Join a drone's leg to its landing skid. Datum: the skid's axis; z up the leg.

- Skid: a tube 30 mm across, which runs through the joint and is held by an M5 bolt across its axis.
- Leg: a tube 30 mm outside and 26 mm inside, square to the skid. Its end stands at z 24, and an M5 bolt crosses it at z 42. Both bolts run square to skid and leg.
- On the skid, a rubber ring 56 mm across sits against each side of the joint, with 36 mm between the two. Only the rings may touch the ground.
- The leg leans by 11°. Hard landings give 1.2 kN upward at the skid.
- Skid and leg must be replaceable separately.
- Grit, water and detergent; 1,200 a year.

Separate replacement rules out welding or bonding, so both tubes slip on and are bolted.

The skid passes through a 30.3 mm bore, 36 mm long, which also fills the room between the rubber rings. The body round it is 46 mm across: 5 mm less in radius than the rings, so it stays off the ground. Flats 43 mm apart give the skid bolt's head and nut a square seat and still leave 6.3 mm of wall.

Toward the leg, the body tapers to a shoulder 30 mm wide at z 24, on which the tube's end stands. The landing load goes through this shoulder and not through the bolt. A solid spigot, 25.7 mm across and 34 mm long, keeps the leg square and prevents its bolt from crushing it.

It is milled from 6061-T6: outline and skid bore from one side, then the spigot.

The part in build123d (millimetres):

```python
"""Skid tee."""

import math
from build123d import *

CLEAR = {3: 3.4, 4: 4.5, 5: 5.5, 6: 6.6, 8: 9}
LEAD_IN = 0.5
LEG_D = 30
LEG_WALL = 2
SKID_SEAT_D = 30.3
TEE_D, TEE_L, TEE_SHOULDER, TEE_SPIGOT, TEE_BOLT = 46, 36, 24, 34, 42
UP = (Align.CENTER, Align.CENTER, Align.MIN)


def tangent(point, centre, radius, side):
    """Where a line from the point touches the circle; side 1 lies anticlockwise of the point."""
    way = Vector(point) - Vector(centre)
    return tuple(Vector(centre) + way.normalized().rotate(Axis.Z, side * math.degrees(math.acos(radius / way.length))) * radius)[:2]


def turned(profile):
    """A solid of revolution about Z from (radius, z) points."""
    with BuildPart() as part:
        with BuildSketch(Plane.XZ):
            Polygon(*profile, align=None)
        revolve(axis=Axis.Z)
    return part.part


def bored(d, depth, lead=0.0, point=False):
    """The room of a hole that goes down from z = 0, with a lead-in chamfer or a drill's point."""
    r = d / 2
    mouth = [(0, 0), (r + lead, 0), (r, -lead)] if lead else [(0, 0), (r, 0)]
    return turned([*mouth, (r, -depth), (0, -depth - (r * math.tan(math.radians(20)) if point else 0))])


X_OUT = Rot(0, 90, 0)
Y_IN = Rot(90, 0, 0)


def cross_holes(heights, d):
    """Holes along X through the axis."""
    return [Pos(0, 0, z) * X_OUT * Solid.make_cylinder(d / 2, 100, Plane((0, 0, -50))) for z in heights]


TEE_FLATS = TEE_D - 3

r = LEG_D / 2 - LEG_WALL - 0.15
with BuildPart() as part:
    with BuildSketch(Plane.XZ):
        Circle(TEE_D / 2)
        corner = (LEG_D / 2, TEE_SHOULDER)
        Polygon((0, 0), tangent(corner, (0, 0), TEE_D / 2, -1), corner, (-corner[0], corner[1]), tangent((-corner[0], corner[1]), (0, 0), TEE_D / 2, 1), align=None)
        Rectangle(TEE_FLATS, 100, mode=Mode.INTERSECT)
    extrude(amount=TEE_L / 2, both=True)
    with Locations((0, 0, TEE_SHOULDER)):
        Cylinder(r, TEE_SPIGOT, align=UP)
    with Locations(Pos(0, -TEE_L / 2, 0) * Y_IN):
        add(bored(SKID_SEAT_D, TEE_L, LEAD_IN), mode=Mode.SUBTRACT)
    add(cross_holes([0, TEE_BOLT], CLEAR[5]), mode=Mode.SUBTRACT)

result = part.part
```
